A servo motor's power receptacle stands on a block above the rear bracket, partly over the frame. The datum is the bracket's flat pad, under the receptacle's axis; y runs rearward.

- Pad: 58 wide, from y = -4.8 to 20.5. Four M3 threads on 50 x 17.6 and a lead window 28 x 15.5, all centred at y = 7.85.
- A 1 mm flat gasket, 35 x 22.4, seals round the window and wants 0.8 mm of gap.
- In front of the pad, the frame's top lies 4.7 below the datum.
- Receptacle: flange 35 square, M3 screws on 27 square, back shell 25 across. With its solder cups it reaches 9.2 below the block's top face.
- Four leads of 1.9 mm bend from window to cups.
- At most 30 high.
- Plugged by hand; coolant spray, IP67; 12,000 a year.

The receptacle's axis stands 7.85 mm ahead of the window, so the block must overhang the pad and still give the leads room to bend. I make it 20.6 high. A 28 mm bore runs down to a 4 mm floor, which leaves about 7 mm below the solder cups, and the bore breaks into the window.

It is die cast in A380, with 2° of draft outside. The top face is milled for the receptacle's gasket. Its corners are cored from below, beneath the blind M3 threads, so they don't stay solid.

The foot covers the whole pad. Its screw seats are 3.3 thick, which an M3 x 10 with a spring washer suits. A recess 0.8 deep sets the lower gasket's squeeze while metal meets metal.

In front, a hollow nose hangs 3.5 mm below the datum and hides the step, 1.2 mm clear of the frame. The block is painted.

The part in CadQuery (millimetres):

```python
"""Connector block."""

import math
import cadquery as cq

FRAME_Z = 18
FRAME_L = 79
REAR_L = 25.3
REAR_Z = FRAME_Z + FRAME_L
STOCK = 0.5  # on cast faces that are machined
THREADS = {2: (0.4, 1.6), 2.5: (0.45, 2.05), 3: (0.5, 2.5), 4: (0.7, 3.3), 5: (0.8, 4.2)}  # pitch, tap drill
CLEARANCE = {2: 2.2, 2.5: 2.8, 3: 3.4, 4: 4.5, 5: 5.5}
POWER_Z = 101.8
PEDESTAL_W = 58
WINDOW_W, WINDOW_L = 28, 15.5  # lead window
BLOCK_W, BLOCK_L, BLOCK_H, BLOCK_BULGE, BLOCK_NOSE, BLOCK_DRAFT = 36.4, 35.6, 20.6, 2, 3.5, 2
FOOT_T, FOOT_SADDLE, FOOT_SADDLE_W, FOOT_SEAT, BLOCK_STEP_H = 3.3, 6, 43, 7.4, 10
FOOT_Y = REAR_Z + REAR_L / 2 - POWER_Z
FOOT_SCREWS = (50, 17.6)
BLOCK_BORE, BLOCK_FLOOR, BLOCK_TAP, BLOCK_WELL = 28, 4, 7.5, 9.5
GASKET_GAP = 0.8
GASKET_W = 35
GASKET_L = 22.4
POWER_HOLES = 27


def corners_of(width, length, centre=(0, 0)):
    return [(centre[0] + i * width / 2, centre[1] + j * length / 2) for i, j in ((1, 1), (-1, 1), (-1, -1), (1, -1))]


def lean(height, angle):
    """How far a drafted wall moves over its height."""
    return height * math.tan(math.radians(angle))


def rounded_rect(width, length, radius):
    return cq.Sketch().rect(width, length).vertices().fillet(radius).reset()


def rounded_pad(width, length, radius, height, taper, y, z=0):
    """A drafted, round-cornered pad that rises from z."""
    return (
        cq.Workplane("XY", origin=(0, y, z))
        .placeSketch(rounded_rect(width, length, radius))
        .extrude(height, taper=taper)
    )


def drill_depth(size, tap_depth):
    return tap_depth + 1.5 * THREADS[size][0] + 0.1


def tapped_hole(size, depth):
    """A blind tapped hole along -Z, with the tap drill's run-out and point."""
    r, end = THREADS[size][1] / 2, drill_depth(size, depth)
    return (
        cq.Workplane("XZ")
        .polyline([(0, 0), (size / 2, 0), (size / 2, -depth), (r, -depth), (r, -end), (0, -end - 0.6 * r)])
        .close()
        .revolve(360, (0, 0, 0), (0, 1, 0))
        .val()
    )


def core_pin(diameter, depth, flipped=False):
    """A drafted, cored hole along -Z, or along +Z if flipped."""
    return cq.Solid.makeCone(
        diameter / 2,
        diameter / 2 - lean(depth, 2),
        depth,
        cq.Vector(0, 0, 0),
        cq.Vector(0, 0, 1 if flipped else -1),
    )


def holes_at(points, z, hole):
    """Copies of a hole that start at z."""
    return cq.Workplane("XY", origin=(0, 0, z)).pushPoints(points).eachpoint(hole, useLocalCoordinates=True)


BLOCK_WELLS = [(side * x, y) for side in (-1, 1) for x, y in ((12.5, -12.8), (11, 12.8))]


def block_outline():
    """The block's plan at the pedestal, with its bowed front."""
    x, y = BLOCK_W / 2 + lean(BLOCK_H, BLOCK_DRAFT), BLOCK_L / 2 + lean(BLOCK_H, BLOCK_DRAFT)
    return (
        cq.Sketch()
        .segment((x, -y), (x, y))
        .segment((x, y), (-x, y))
        .segment((-x, y), (-x, -y))
        .arc((-x, -y), (0, -y - BLOCK_BULGE), (x, -y))
        .assemble()
        .reset()
        .vertices()
        .fillet(2)
        .reset()
    )


def connector_block_casting():
    front = FOOT_Y - REAR_L / 2
    casting = rounded_pad(PEDESTAL_W, REAR_L, 1, FOOT_T, BLOCK_DRAFT, FOOT_Y)
    saddle = (
        cq.Workplane("XY", origin=(0, FOOT_Y, FOOT_T))
        .rect(PEDESTAL_W - 2, REAR_L - 0.6)
        .workplane(offset=FOOT_SADDLE - FOOT_T)
        .rect(FOOT_SADDLE_W, REAR_L - 1)
        .loft(ruled=True)
    )
    seats = (
        cq.Workplane("XY")
        .rarray(FOOT_SCREWS[0] + FOOT_SEAT, FOOT_SCREWS[1] + FOOT_SEAT, 2, 2)
        .placeSketch(rounded_rect(2 * FOOT_SEAT, 2 * FOOT_SEAT, 3.4))
        .extrude(FOOT_SADDLE - FOOT_T, taper=3)
        .rotate((0, 0, 0), (1, 0, 0), 180)
        .translate((0, FOOT_Y, FOOT_SADDLE))
    )
    casting = casting.union(saddle).cut(seats)
    casting = casting.union(
        cq.Workplane("XY").placeSketch(block_outline()).extrude(BLOCK_H + STOCK, taper=BLOCK_DRAFT)
    )
    # A step behind it reaches out to the foot's rear edge
    step_l = FOOT_Y + REAR_L / 2 - 0.1
    casting = casting.union(
        rounded_pad(
            BLOCK_W + 2 * lean(BLOCK_H, BLOCK_DRAFT) - 0.2, step_l, 1, BLOCK_STEP_H, BLOCK_DRAFT, step_l / 2
        )
    )
    # The nose hangs down in front of the pedestal, just clear of the frame
    nose_plan = (
        block_outline()
        .push([(0, front - 0.3 - PEDESTAL_W / 2)])
        .rect(PEDESTAL_W, PEDESTAL_W, mode="i")
        .reset()
    )
    nose = cq.Workplane("XY").placeSketch(nose_plan).extrude(BLOCK_NOSE, taper=BLOCK_DRAFT).mirror("XY")
    casting = casting.union(nose)
    # Gasket recess, lead window, nose pocket and the receptacle's bore
    casting = (
        casting.cut(rounded_pad(GASKET_W + 0.6, GASKET_L + 0.6, 2, GASKET_GAP, 5, FOOT_Y))
        .cut(rounded_pad(WINDOW_W, WINDOW_L, 3, BLOCK_FLOOR, 4, FOOT_Y))
        .cut(
            rounded_pad(
                BLOCK_W - 5, 8, 2, BLOCK_NOSE + 1, 4, (front - BLOCK_L / 2) / 2 - 0.5, -BLOCK_NOSE
            )
        )
        .cut(holes_at([(0, 0)], BLOCK_H + STOCK, core_pin(BLOCK_BORE, BLOCK_H + STOCK - BLOCK_FLOOR)))
    )
    # The corners are cored from both sides
    return casting.cut(
        holes_at(corners_of(POWER_HOLES, POWER_HOLES), BLOCK_H + STOCK, core_pin(THREADS[3][1], BLOCK_TAP - 1))
    ).cut(holes_at(BLOCK_WELLS, 1, core_pin(4.5, BLOCK_WELL - 1, flipped=True)))


block = connector_block_casting().faces(">Z").workplane(offset=-STOCK).split(keepBottom=True)
block = block.cut(
    cq.Workplane("XY")
    .pushPoints(corners_of(*FOOT_SCREWS, (0, FOOT_Y)))
    .circle(CLEARANCE[3] / 2)
    .extrude(FOOT_SADDLE)
)
block = block.cut(holes_at(corners_of(POWER_HOLES, POWER_HOLES), BLOCK_H, tapped_hole(3, BLOCK_TAP)))

result = block
```
